A fitter wires the plugs of an outdoor supply on site with a screwdriver. This part joins each cable core to a bronze spring contact. The datum is the back edge of the contact's channel, on its axis.

- Contact: walls 4.2 mm apart inside. The channel runs 3 mm forward, and its floor's bends end 4.6 mm below the axis. Two tabs run 3.5 mm back. This part is soldered between them.
- Core: stranded, up to 6 mm², entering from behind.
- Room behind the tabs: 6.05 wide × 14.1 high, as far as 15 mm back.
- The driver comes from above, through a slot 4.5 mm wide that begins 6.1 mm back.
- Current: 40 A.
- Nine a supply: 180,000 a year.

With 6 mm of width and a core of 6 mm², a solid block with one screw is the compact answer. Brass C360 cuts cleanly, solders and takes a thread. The piece is sawn from drawn bar, milled, drilled, tapped and tinned.

The block is 6 × 10 × 14 mm. A 4.2 mm hole, 8.5 mm deep, takes the core. It lies 1.5 mm below the axis, which leaves 6.4 mm of M4 thread above it for the clamping screw. The thread stands 8.5 mm back, clear under the driver's slot.

The tongue is 4.1 mm wide and fills the contact's 4.2 mm, with a thin gap for solder. It is 6.5 mm long, to cover both tabs and channel, and its foot stops 0.2 mm above the bends. The weak place is the 0.9 mm of wall on each side of the core's hole, so the tightening torque has to be tested.

CAD program (FreeCAD, mm):

```python
"""Terminal. A pillar terminal; its tongue fills the clip's channel."""

import FreeCAD as App
import Part
from FreeCAD import Vector

CLIP_H = 14
CLIP_BACK = 3
CLIP_TAB = 3.5
TERMINAL_W, TERMINAL_L, TONGUE_W, TONGUE_FOOT, WIRE_D, WIRE_Z, WIRE_DEEP = 6, 10, 4.1, -4.4, 4.2, -1.5, 8.5  # for a core of 6 mm2
TERMINAL_Y = -CLIP_TAB - TERMINAL_L / 2

tongue = Part.makeBox(
    TONGUE_W, CLIP_TAB + CLIP_BACK, CLIP_H / 2 - TONGUE_FOOT, Vector(-TONGUE_W / 2, -CLIP_TAB, TONGUE_FOOT)
)

# the wire's hole, with its drill point
drill = WIRE_D / 2
wire_start = Vector(0, -CLIP_TAB - TERMINAL_L, WIRE_Z)
wire_end = wire_start + Vector(0, WIRE_DEEP, 0)
wire_hole = Part.makeCylinder(drill, WIRE_DEEP, wire_start, Vector(0, 1, 0)).fuse(
    Part.makeCone(drill, 0, 0.6 * drill, wire_end, Vector(0, 1, 0))
)

screw_hole = Part.makeCylinder(2, CLIP_H, Vector(0, TERMINAL_Y, WIRE_Z))  # M4

terminal = (
    Part.makeBox(TERMINAL_W, TERMINAL_L, CLIP_H, Vector(-TERMINAL_W / 2, TERMINAL_Y - TERMINAL_L / 2, -CLIP_H / 2))
    .fuse(tongue)
    .cut(wire_hole)
    .cut(screw_hole)
    .removeSplitter()
)

result = terminal
Part.show(result)
```
